Closes a spoke tension meter by turning its lever anticlockwise, seen from the front. Datum: pivot axis and the lever's back face; x right, y up, mm.

- Torque on the lever: about 0.7 N m at rest; no more than 1.0 N m after 32.7° of clockwise travel.
- Core: 12 across, reaching 18.35 behind the lever. A washer closes the space at 18.5.
- Lever end: bears on the right of a grooved stud at (-23.8, 29.0), groove floor 6 across and 2.15 wide, centred 2.5 behind.
- Frame end: rests in a vee at (25.6, 20.6), centred 17.1 behind, and leaves it at 52°. The vee can be moved 4.9 either way to adjust the force.
- Life: 100,000 cycles, in an oily workshop.
- 4,000 a year.

A torsion coil fits around the core and works directly between the two supports. The torque may rise by only 0.3 N m in 32.7°, so the rate must be low and the preload high. With 2 mm wire, a 15 mm mean diameter and 6.3 turns, the rate is 8.8 N mm per degree. Wound 78° at rest, the spring gives 0.69 N m, and 0.97 N m at full travel.

Stress inside the coil is then 1,380 MPa, and about 1,500 with the vee moved fully out. Wire of 1.8 mm would see about 1,870 MPa at the same torque, too near its strength.

Travel closes the coil. Its 13 mm bore stays above 12.2 mm, clear of the core. The 2.3 mm pitch leaves 0.3 mm between turns, so they do not rub.

The coil is left-hand. Both legs are straight and 45.5 mm long, about 10 mm past the farther support. It is wound from hard spring steel wire, stress relieved, preset and oiled.

The model, in CadQuery:

```python
"""Spring, drawn in place at rest, already wound 78 degrees. Left-hand coil: the fixed leg lies along +y at z = 0, the lever's leg COIL_L above it.

Do not wind it to this shape: free, the lever's leg stands 78 degrees further anticlockwise, seen from +z (the meter's front), and the coil has 6.1 turns.
"""

from math import asin, degrees
import cadquery as cq

GROOVE_D = 6
STUD_R, STUD_ANGLE = 37.5, 129.3
WIRE_D, LEG_L, FIXED_LEG = 2, 45.5, 52  # the legs bow a few degrees under load and are drawn straight
COIL_R = 7.5
COIL_PITCH = 2.3
WHOLE_TURNS = 6
LEVER_LEG = STUD_ANGLE - degrees(asin((COIL_R + (WIRE_D + GROOVE_D) / 2) / STUD_R))
COIL_ANGLE = 360 * WHOLE_TURNS + 180 + FIXED_LEG - LEVER_LEG
COIL_L = COIL_PITCH * COIL_ANGLE / 360

turns = []
for z in (n * COIL_PITCH for n in range(WHOLE_TURNS + 1)):
    turn = cq.Wire.makeHelix(
        COIL_PITCH, min(COIL_PITCH, COIL_L - z), COIL_R, center=cq.Vector(0, 0, z), lefthand=True
    )
    turns.extend(turn.Edges())
coil = cq.Wire.assembleEdges(turns)

spring = (
    cq.Workplane("XZ")
    .moveTo(COIL_R, 0)
    .circle(WIRE_D / 2)
    .sweep(coil, isFrenet=True, transition="transformed")
)
for end in spring.faces("%PLANE").vals():
    spring = spring.union(cq.Workplane(obj=cq.Solid.extrudeLinear(end, end.normalAt() * LEG_L)))

result = spring
```
